The tank's drain valve needs a fixed place at the rear of the machine, where a hand can reach it. This part holds it under the rear deck rail, a steel tube 31.75 mm deep from front to rear.

From the rail's underside, the valve's axis is 75.9 mm down and runs fore and aft. The valve has a G3/4 male thread, 26.4 mm across and 13 mm long, with a 32 mm hexagon behind it. A hose tail screws on to the same thread from the front and needs at least 9 mm of it.

Someone working the valve or pulling the hose may load it with 100 N along the axis. It gets wet with spray chemicals. We build 300 a year, and there is free space below and to both sides.

The valve can clamp its own support: its thread goes through a plate, and the hose tail pulls the hexagon against it. The plate must therefore be thin. At 3.04 mm it leaves 10 mm of thread for the tail.

The 100 N pull acts 75.9 mm below the rail, so the weld line sees 7.6 N m. A plate 60 mm wide has a section modulus of 60 × 3.04² / 6 = 92 mm³, which gives 82 MPa. S235 is enough, and no fold or gusset is needed.

The hole is 27 mm, an easy fit on the thread, with 16.5 mm of metal on each side. The plate ends 28 mm below the axis, and its lower corners are rounded to 20 mm so they don't catch a hand. It is laser-cut flat, tumbled, welded under the rail and powder-coated with the frame.

The model, in CadQuery:

```python
"""Drain bracket. Its origin is on the valve's axis, in the face that the valve's hexagon seats on; y is up, with the rail's underside at 75.9, and z is to the front.

deck_z, sump_floor and drain_z are heights above the ground."""

import cadquery as cq

sheet_mid = 1.9
sheet_heavy = 3.04
deck_z = 372
tank_t = sheet_mid
socket_len = 28
sump_floor = 352
elbow_drop = 26
drain_z = sump_floor - tank_t - socket_len - elbow_drop
z = drain_z
width = 60
hole = 27
t = sheet_heavy

below = width / 2 - 2
result = (
    cq.Workplane("XY", origin=(0, -below, 0))
    .box(width, deck_z - z + below, t, centered=(True, False, False))
    .edges("|Z and <Y")
    .fillet(20)
    .faces(">Z")
    .workplane(origin=(0, 0, 0))
    .hole(hole)
)
```
